- Job: keep the input plug of a strain wave gear from sliding along its motor shaft. A key carries the torque.
- Used in two joints of a robot arm, with shafts of 19 and 14 mm. One design must serve both; 800 a year.
- The shaft ends flush with the plug's face and has an M5 thread in its centre.
- The plug has three M3 threads on a 30 mm circle, in that face.
- Thrust along the shaft: about 200 N either way, estimated.
- Ahead of the face, other screw heads leave 8.8 mm free. They lie between 11 and 25 mm from the axis.
- It turns at up to 4,500 rpm, in grease.

Thrust acts both ways, so the part must be fixed to the shaft and to the plug. A flat disc across the flush faces does both: one 5.5 mm hole for the shaft's M5, and three of 3.4 mm on the 30 mm circle for the plug's M3 screws. Each M3 then sees about 67 N.

The shaft's diameter doesn't matter to a disc, so the same piece fits 19 and 14 mm.

It is 38 mm across, which leaves 2.3 mm outside the small holes. At 3 mm thick, with 3 mm high M3 heads, it takes 6 mm of the 8.8 mm available. The holes are symmetrical, which keeps it balanced. S235 sheet, cut by laser, is enough.

CAD program (build123d, mm):

```python
"""Wave generator washer."""

import math
from build123d import *

CLEARANCE = {3: 3.4, 4: 4.5, 5: 5.5, 6: 6.6, 8: 9}
SHEET = 3
WAVE_WASHER_D = 38
WAVE_WASHER_PCD = 30


def polar(pcd, count, start=0):
    turns = [math.radians(start + k * 360 / count) for k in range(count)]
    return [(pcd / 2 * math.cos(a), pcd / 2 * math.sin(a)) for a in turns]


WAVE_SCREWS = polar(WAVE_WASHER_PCD, 3, 30)


def wave_washer_blank():
    with BuildSketch() as blank:
        Circle(WAVE_WASHER_D / 2)
        Circle(CLEARANCE[5] / 2, mode=Mode.SUBTRACT)
        with Locations(WAVE_SCREWS):
            Circle(CLEARANCE[3] / 2, mode=Mode.SUBTRACT)
    return blank.sketch


with BuildPart() as washer:
    extrude(wave_washer_blank(), SHEET)

result = washer.part
```
